A robot's wrist pivots between two cheeks. On one side it turns on a steel trunnion, which is pushed in from outside through the cheek, after the wrist is in place. The trunnion's widest part is 44 mm, so the cheek has a 45 mm bore. Once the trunnion is in, that bore must be filled and the trunnion supported. That is your part.

From the wrist's centre outward, the cheek runs from 42 to 50 mm and has four M3 threads on a 52 mm circle at 45°. The trunnion's journal is 25 mm and ends at 55. It takes a ball bearing 25 × 37 × 7, from 47.5 to 54.5, which must float on the journal, and a seal 25 × 37 × 5 just inside it. A belt pulley, 32 mm across, turns from 56.5 outward, and a cover leaves 30.5 mm round the axis. The radial load is about 450 N. We need 200 a year.

The part is a flanged ring, turned from 6061-T6 so that its spigot and bearing seat are concentric. The spigot, 44.96 mm, fills the cheek's bore over its full 8 mm. That leaves 4 mm of wall, through which the 450 N passes into the cheek.

The bearing floats on the trunnion, so its outer ring is held here: the seat is 36.98 mm, a light press. Seal and bearing have the same outside diameter and share this one bore, which is open toward the wrist. A 1 mm lip with a 34 mm opening stops the bearing on the outside.

The flange is 59 mm across and 3 thick, with four holes for M3 screws. Beyond it the body drops to 44 mm, which leaves 1.25 mm beside the screw heads. The cap ends at 55.5, 1 mm short of the pulley.

The part in build123d (millimetres):

```python
"""Bearing cap."""

import math
from collections import namedtuple
from functools import cache
from build123d import *

LEAD = 0.5  # lead-in chamfers
SLIP = 0.04
PITCH = {3: 0.5, 4: 0.7, 5: 0.8, 6: 1, 8: 1.25, 10: 1.5, 12: 1.75, 14: 2}
CLEAR = {3: 3.4, 4: 4.5, 5: 5.5, 6: 6.6, 8: 9, 10: 11, 14: 15.5}
Holes = namedtuple("Holes", "frame z way spots d depth kind", defaults=["drill"])


def polar(radius, angle):
    return radius * math.cos(math.radians(angle)), radius * math.sin(math.radians(angle))


def circle_of(count, diameter, start=0.0):
    return [polar(diameter / 2, start + 360 * k / count) for k in range(count)]


B6805 = (25, 37, 7)
SIDE_Y = 50  # the machined sides
FORK_Y = 42
CAP_PILOT, CAP_SPOTS = 45, circle_of(4, 52, 45)


def mouth(holes, spot):
    """The place of one hole: its origin at the mouth, its z pointing out of the metal."""
    return holes.frame.location * Pos(*spot, holes.z) * (Rot(180, 0, 0) if holes.way > 0 else Rot(0, 0, 0))


@cache
def hole_body(d, depth, kind):
    r = d / 2
    points = [(0, 0), (r, 0), (r, -depth), (0, -depth)]
    if kind == "seat":
        points[1:2] = [(r + LEAD, 0), (r, -LEAD)]
    if kind == "spot":
        points[3] = (0, -depth - 0.3 * d)
    if kind == "tap":
        core, end = (d - PITCH[d]) / 2, -depth - 3 * PITCH[d]
        points[3:] = [(core, -depth), (core, end), (0, end)]
    return turned(points)


def drill(*patterns):
    """Cuts hole patterns into the part that is being built."""
    for holes in patterns:
        add([mouth(holes, spot) * hole_body(holes.d, holes.depth, holes.kind) for spot in holes.spots], mode=Mode.SUBTRACT)


def outline(points, radius=0):
    """A closed polygon; a third number in a point rounds that corner."""
    with BuildSketch() as sketch:
        Polygon(*[p[:2] for p in counterclockwise(points)], align=None)
        for p in points:
            if r := (p[2] if len(p) > 2 else radius):
                fillet(sketch.vertices().sort_by_distance((*p[:2], 0))[0], r)
    return sketch.sketch


def counterclockwise(points):
    area = sum(a[0] * b[1] - b[0] * a[1] for a, b in zip(points, [*points[1:], points[0]]))
    return list(points) if area > 0 else list(points)[::-1]


def turned(points):
    """The body of revolution about z of a closed (radius, z) outline."""
    with BuildPart() as part:
        revolve(Plane.XZ * outline(points), Axis.Z)
    return part.part


Round = namedtuple("Round", "start outside bore_start inside edge", defaults=[None, (), LEAD])


def step_line(start, steps, sign, edge):
    """(radius, z) along a row of steps, with a chamfer on each outer corner; sign is 1 for an outside and -1 for a bore."""
    points, z = [], start
    for k, (d, end) in enumerate(steps):
        r = d / 2
        before = sign * (r - steps[k - 1][0] / 2) if k else edge + 1
        after = sign * (r - steps[k + 1][0] / 2) if k + 1 < len(steps) else edge + 1
        points += [(r - sign * edge, z), (r, z + edge)] if before > edge else [(r, z)]
        points += [(r, end - edge), (r - sign * edge, end)] if after > edge else [(r, end)]
        z = end
    return points


def round_lines(piece):
    """The outside and the bore of a round piece, both in rising z."""
    outside = step_line(piece.start, piece.outside, 1, piece.edge)
    if not piece.inside:
        return outside, []
    bore = step_line(piece.bore_start, piece.inside, -1, piece.edge)
    if piece.bore_start > piece.start:  # blind
        bore[:2] = [(0, piece.bore_start), (bore[1][0], piece.bore_start)]
    return outside, bore


def round_body(piece):
    outside, bore = round_lines(piece)
    start, end = (0, piece.start), (0, piece.outside[-1][1])
    return turned([*outside, *(bore[::-1] or [end]), *([] if bore and bore[0][0] else [start])])


FLANGE_H, SIDE_FLANGE_D = 3, 59
SIDE_END = SIDE_Y + FLANGE_H
TRUNNION_END = SIDE_END + 2
CHEEK_BEARING_Y = TRUNNION_END - 0.5 - B6805[2]
CAP_END = TRUNNION_END + 0.5
BEARING_CAP = Round(FORK_Y, [(CAP_PILOT - SLIP, SIDE_Y), (SIDE_FLANGE_D, SIDE_END), (44, CAP_END)], FORK_Y,
                    [(B6805[1] - 0.02, CHEEK_BEARING_Y + B6805[2]), (34, CAP_END)], 0.3)
BEARING_CAP_HOLES = {"screws": Holes(Plane.XY, SIDE_END, -1, CAP_SPOTS, CLEAR[3], FLANGE_H)}

with BuildPart() as part:
    add(round_body(BEARING_CAP))
    drill(*BEARING_CAP_HOLES.values())

result = part.part
```
